At the back of a robot's base a cast box takes the plugs of the arm's cables. Its lid carries two connectors outside and a circuit board inside. 60 a year.

Datum: the box's middle.

- The box is 220 × 150 outside with R22 corners. Its opening is 186 × 116.
- M5 threads in the rim: at 0 and ±85 across, ±66.5 up. A 1 mm rubber gasket lies between.
- Connector one, for the motors' 380 V: flange 113 × 43, cut-out 82 × 35, M4 screws at 103 × 32. Connector two: flange 80 × 43, cut-out 48 × 35, M4 screws at 70 × 32. Levers stand out 4 above and below the flanges.
- The board is 180 × 64, on six standoffs at 85 × 54 pitch with M3 studs 5 long. It stands 10 behind the lid, clear of the connectors' backs.
- IP65; plugs are pulled by hand.

A board only 10 behind the lid can't lie behind the connectors, whose backs need that room, so it goes above them. Both connectors lie side by side, 32 below the middle, and the board's centre is 22 above it. The board's lower edge is then 4.5 clear of the cut-outs, and its outline stays inside the opening with 3 mm at the sides. Between the two connector flanges 5.5 mm remain.

The plate covers the box's full outline, so the gasket is pressed across the whole rim. At 5 mm thick it stays flat between screws 133 apart on the short sides.

That thickness also takes the M4 and M3 threads directly. No nuts are needed behind, and the M3 studs end flush with the outer face. All 14 threads pass through the plate, so for IP65 the screws and studs go in with thread locker, which seals them, and the connectors' flanges are bedded in sealant. The outer M4 holes lie over the gasket. Their screws are 8 long, through flanges 4 thick, and so end 1 mm short of it.

Mild steel, laser cut, tapped and painted, is enough for hand loads.

The plate carries a 380 V connector, and paint and rubber part it from the box, so without an earth point a loose core could make it live. An M5 stud is therefore welded to its inner face between the two cut-outs, 17 from the middle toward connector two and 32 below it. That leaves 18 mm or more from its axis to either cut-out and to the board's edge, enough for a cable lug. At 12 long it takes the lug, a toothed washer and a nut, and as it doesn't pass through the plate, it needs no seal. The stud and a ring 12 across round it are masked before painting, and a lead as thick as the supply's earth core joins it to connector one's earth contact.

CAD program (FreeCAD, mm):

```python
"""Connector plate, drawn lying flat: x is across, y is up, and the inner face is z = 0."""

import FreeCAD as App
import Part
from FreeCAD import Vector

CLEAR = {3: 3.4, 4: 4.5, 5: 5.5, 6: 6.6, 8: 9, 10: 11, 12: 13.5, 16: 17.5}
BOX_WIDTH = 220
BOX_HEIGHT = 150
BOX_RIM = 17
# x, screws and cut-out
MOTOR_SOCKET, DATA_SOCKET = (-42, (103, 32), (82, 35)), (60, (70, 32), (48, 35))  # heavy-duty rectangular connectors, sizes 16 B and 6 B
CONNECTOR_PLATE = 5
SOCKET_Z = -32
BOARD_HOLES = (85, 54, 3, 2)
BOARD_Z = 22
EARTH_STUD = (17, 5, 12)  # place across, thread and length; welded to the inner face, and kept free of paint


def grid_of(at, x_pitch, y_pitch, x_count=2, y_count=2):
    return [at + Vector((i - (x_count - 1) / 2) * x_pitch, (j - (y_count - 1) / 2) * y_pitch, 0) for i in range(x_count) for j in range(y_count)]


def holes(spots, d, depth):
    return [Part.makeCylinder(d / 2, depth, at) for at in spots]


def rounded_slab(at, w, h, r, height):
    slab = Part.makeBox(w, h, height, at - Vector(w / 2, h / 2, 0))
    corners = [e for e in slab.Edges if e.BoundBox.ZLength > height / 2]
    return slab.makeFillet(r, corners)


BOX_HOLES = grid_of(Vector(0, 0, 0), (BOX_WIDTH - 50) / 2, BOX_HEIGHT - BOX_RIM, 3, 2)
SOCKETS = [(Vector(x, SOCKET_Z, 0), screws, cut_out) for x, screws, cut_out in (MOTOR_SOCKET, DATA_SOCKET)]
BOARD_SPOTS = grid_of(Vector(0, BOARD_Z, 0), *BOARD_HOLES)
SOCKET_HOLES = [spot for at, screws, cut_out in SOCKETS for spot in grid_of(at, *screws)]


def make_connector_plate():
    plate = rounded_slab(Vector(0, 0, 0), BOX_WIDTH, BOX_HEIGHT, 22, CONNECTOR_PLATE)
    cuts = holes(BOX_HOLES, CLEAR[5], CONNECTOR_PLATE)
    for at, screws, cut_out in SOCKETS:
        cuts.append(rounded_slab(at, *cut_out, 3, CONNECTOR_PLATE))
    cuts += holes(SOCKET_HOLES, 4, CONNECTOR_PLATE)
    cuts += holes(BOARD_SPOTS, 3, CONNECTOR_PLATE)
    plate = plate.cut(cuts)
    stud = Part.makeCylinder(EARTH_STUD[1] / 2, EARTH_STUD[2], Vector(EARTH_STUD[0], SOCKET_Z, -EARTH_STUD[2]))
    return plate.fuse(stud).removeSplitter()


result = make_connector_plate()
Part.show(result)
```
